- Warm roof over a microplate's path, open to eight vertical beams.
- Datum: middle of the beam row, level with the top of the heated tray below; x right, y rear, z up, in mm.
- Plate: top at z = 25.4, sweeping from y = -116 to 135.
- Left side: the carrier reaches x = -48.2, and a post stands at x = -52.1.
- Right side: a screw head reaches x = 48.9, z = 27; arm and lever pass through below z = 23.9.
- It hangs from a roof at z = 50.5, by M3 screws at x = ±30, y = -103 and 135.
- On top: a foil 92 x 224 x 0.5, centred at y = 16, 30 W, up to 65 °C, under 10 mm of foam; and a silica window 78 x 14 x 1 over the beams, which are 9 apart.
- A lens bar's underside is at z = 36.
- Our press brake can't fold a deep U.
- 600 a year.

To keep warm air round the plate, the roof needs sides, but the stage has to reach in from the right. So the two skirts differ. The left one comes down to 1.5 mm above the tray's level. The right one stops 1.1 mm above the passing lever.

It is one 2 mm aluminium sheet, laser-cut and bent twice. Aluminium spreads the foil's heat, and 5052 takes the 2 mm inside radius, where 6061-T6 would be likely to crack. With 99 mm between skirts and the deeper one 33 mm high, the brake can fold it.

The 2 mm skirt also fits the 3.9 mm gap on the left, 1.3 mm from the carrier and 0.6 from the post. The roof's underside is 7 mm above the plate. With the window on top, 0.5 mm remains below the lens bar.

A 72 x 8 mm slot passes the beams, and the window rests on 3 mm all round it. Four 4.2 mm holes take pressed standoffs, placed beyond the foil's ends.

The part in OpenSCAD (millimetres):

```openscad
// Heater canopy, drawn in the whole reader's coordinates: the brief's datum
// lies at [READ_X, READ_Y, 135.5] here, which is [-40.36, 116, 135.5].

$fn = 96;
eps = 0.01;

function grid(xs, ys) = [for (x = xs, y = ys) [x, y]];
function pair(middle, span) = [middle - span / 2, middle + span / 2];

NEST_X = -37.5;
NEST_W = 86.2;
PLATE_W = 85.48;
PLATE_X = NEST_X + (PLATE_W - NEST_W) / 2;
SHIFT = [-6, 1];
READ_X = PLATE_X + (SHIFT[0] + SHIFT[1]) / 2;
READ_Y = 116;
ROOF = 186;
HEATER_Y = 132;
HEATER_L = 252;
CANOPY_W = 99;
CANOPY_T = 2;
STANDOFF_H = 18;
SKIRTS_Z = [137, 160.5];
CANOPY_TOP = ROOF - STANDOFF_H + CANOPY_T;
BEAM_SLOT = [72, 8];
CANOPY_SCREWS = grid(pair(READ_X, 60), pair(HEATER_Y, HEATER_L - 14));

// A rectangle between two x and two y, with corners of radius r.
module rectangle(xs, ys, r) {
    offset(r = r) offset(delta = -r)
        translate([xs[0], ys[0]])
            square([xs[1] - xs[0], ys[1] - ys[0]]);
}

// A sheet of thickness t, bent with inside radius r, between two outer x
// and under top; its two skirts end at the heights in feet.
module folded(xs, top, feet, t, r, span) {
    low = min(feet) - 2 * (r + t);
    middle = (xs[0] + xs[1]) / 2;
    translate([0, span[1], 0])
        rotate([90, 0, 0])
            linear_extrude(span[1] - span[0])
                difference() {
                    rectangle(xs, [low, top], r + t);
                    rectangle([xs[0] + t, xs[1] - t], [low, top - t], r);
                    translate([xs[0] - 1, low - 1])
                        square([middle - xs[0] + 2, feet[0] - low + 1]);
                    translate([middle, low - 1])
                        square([xs[1] - middle + 1, feet[1] - low + 1]);
                }
}

module canopy() {
    difference() {
        folded(pair(READ_X, CANOPY_W + 2 * CANOPY_T), CANOPY_TOP, SKIRTS_Z,
               CANOPY_T, CANOPY_T, pair(HEATER_Y, HEATER_L));

        translate([0, 0, CANOPY_TOP - CANOPY_T - eps])
            linear_extrude(CANOPY_T + 2 * eps) {
                rectangle(pair(READ_X, BEAM_SLOT[0]), pair(READ_Y, BEAM_SLOT[1]), 3);
                for (p = CANOPY_SCREWS)
                    translate(p) circle(d = 4.2);
            }
    }
}

canopy();
```
